In a camera head, a worm wheel sits on each of two shafts at a set distance from a ball bearing. One part, the same for both shafts, keeps that distance.

- Shafts: 24.99 mm in diameter where the part slides on.
- Distance from wheel face to bearing face: 33 mm on both shafts.
- Bearings: 6005 on one shaft, 6805 on the other. The part may touch only the turning inner ring, which on the 6805 is 28.8 mm across.
- The wheel pushes along the shaft with up to 100 N; on one shaft a nut clamps the stack as well.
- It turns with the shaft, in a closed space; the worm drive beside it is greased.
- 200 are needed in a year.

The 6805 has the thinner inner ring, so it sets the outside diameter for both places. At 28.6 mm the sleeve stays on the turning ring and cannot rub on the outer one. The bore is 25.1 mm, which slides over the shaft with 0.11 mm of play.

That leaves a wall of 1.75 mm and a ring area of 148 mm². The wheel's 100 N causes less than 1 MPa, so aluminium is enough, and the nut's clamping has plenty of section too. I turn it from 6061-T6 tube, with both ends faced to the 33 mm length, because square ends keep the wheel from wobbling. Edges are broken by 0.3 mm so that no burr lifts the sleeve off the bearing.

The part in build123d (millimetres):

```python
"""Wheel spacer."""

from functools import cache
from build123d import *

SPACER_L = 33
WHEEL_SPACER = [(12.55, 0), (14.3, 0), (14.3, SPACER_L), (12.55, SPACER_L)]


def turned(profile, radius=0, mode=Mode.ADD):
    """A body of revolution about z from (radius, z) points."""
    with BuildSketch() as outline:
        Polygon(*profile, align=None)
        if radius:
            fillet([v for v in outline.vertices() if v.X > 0], radius)
    revolve(Plane.XZ * outline.sketch, Axis.Z, mode=mode)


def broken(profile, edge=0.5):
    """The profile with a lead-in chamfer on each square outside corner."""
    points = []
    for a, b, c in zip(profile[-1:] + profile, profile, profile[1:] + profile[:1]):
        before, after = (Vector(b) - Vector(a)).normalized(), (Vector(c) - Vector(b)).normalized()
        if b[0] > 0 and before.cross(after).Z > 0.99:
            points += [(b[0] - before.X * edge, b[1] - before.Y * edge), (b[0] + after.X * edge, b[1] + after.Y * edge)]
        else:
            points.append(b)
    return points


def plain_turned(profile, edge=0.5):
    with BuildPart() as piece:
        turned(broken(profile, edge))
    return piece.part


@cache
def make_wheel_spacer():
    return plain_turned(WHEEL_SPACER, 0.3)


result = make_wheel_spacer()
```
